- Leads a flat three-core cable out of a winch servo's case, holds it against a pull and saves it from a sharp bend. Distances are from the outer face of the end wall.
- Cable: three 1.3 mm cores side by side at 1.3 mm pitch. The sleeve is threaded on before the plug is fitted.
- Wall: 1.3 mm thick. Its opening is 5.6 mm wide and closes to 2.7 mm high when the two case parts are screwed together.
- Inside: the edge of a circuit board stands 2.3 mm behind the outer face.
- The cable is bent by hand in any direction when the servo is fitted; damp air, 0 to 40 °C.
- 50,000 a year.

The sleeve has to grip and to bend, so it is soft TPE, moulded with a slide for the cable's passage.

The neck is 5.6 x 3.0 mm. The case closes on it to 2.7 mm, and this 0.3 mm squeeze clamps the cable. The passage is three joined holes of 1.15 mm, each 0.15 mm smaller than its core, so the sleeve already grips before the case is shut.

Behind the wall a collar of 7.4 x 3.6 mm stops the sleeve from being pulled out. It is 0.8 mm thick and ends 2.15 mm behind the outer face, just clear of the board.

Outside, the nose runs out to 4.5 mm and tapers from 6.4 x 3.6 to 5.5 x 2.9 mm. It gets more flexible toward the tip and spreads the bend, while about 0.9 mm of material still surrounds the cores there.

CAD program (build123d, mm):

```python
"""Cable sleeve. Along Z, from the outer face of the end wall; X is across the ribbon."""

from build123d import *

WALL = 1.3
INSIDE_R, ROOT_R, LEAD_IN = 0.5, 0.3, 0.3  # radii of the collar's corners, the neck's corners and the edge of the nose's tip
WIRE_D = 1.3
NOSE_ROOT, NOSE_TIP, NOSE_L, NOSE_R = (6.4, 3.6), (5.5, 2.9), 4.5, 1.2
NECK = (5.6, 3)
NECK_PLAY = 0.05
COLLAR, COLLAR_T = (7.4, 3.6), 0.8
SLEEVE_GRIP, RIBBON_WEB = 0.15, 0.6  # the passage is smaller than the cores, and holds them


def level(z):
    return Plane.XY.offset(z)


def passage(z):
    """The three joined holes that the ribbon runs through."""
    with BuildSketch(level(z)) as section:
        with GridLocations(WIRE_D, 0, 3, 1):
            Circle((WIRE_D - SLEEVE_GRIP) / 2)
        Rectangle(2 * WIRE_D, RIBBON_WEB)
    return section.sketch


neck_l = WALL + 2 * NECK_PLAY
with BuildPart() as sleeve:
    with BuildSketch(level(NECK_PLAY)):
        RectangleRounded(*NOSE_ROOT, NOSE_R)
    with BuildSketch(level(NOSE_L)):
        RectangleRounded(*NOSE_TIP, NOSE_R)
    loft()
    fillet(sleeve.edges().group_by(Axis.Z)[-1], LEAD_IN)
    with BuildSketch(level(NECK_PLAY)):
        RectangleRounded(*NECK, ROOT_R)
    extrude(amount=-neck_l)
    with BuildSketch(level(NECK_PLAY - neck_l)):
        RectangleRounded(*COLLAR, INSIDE_R)
    extrude(amount=-COLLAR_T)
    extrude(passage(0), amount=NOSE_L, both=True, mode=Mode.SUBTRACT)

result = sleeve.part
```
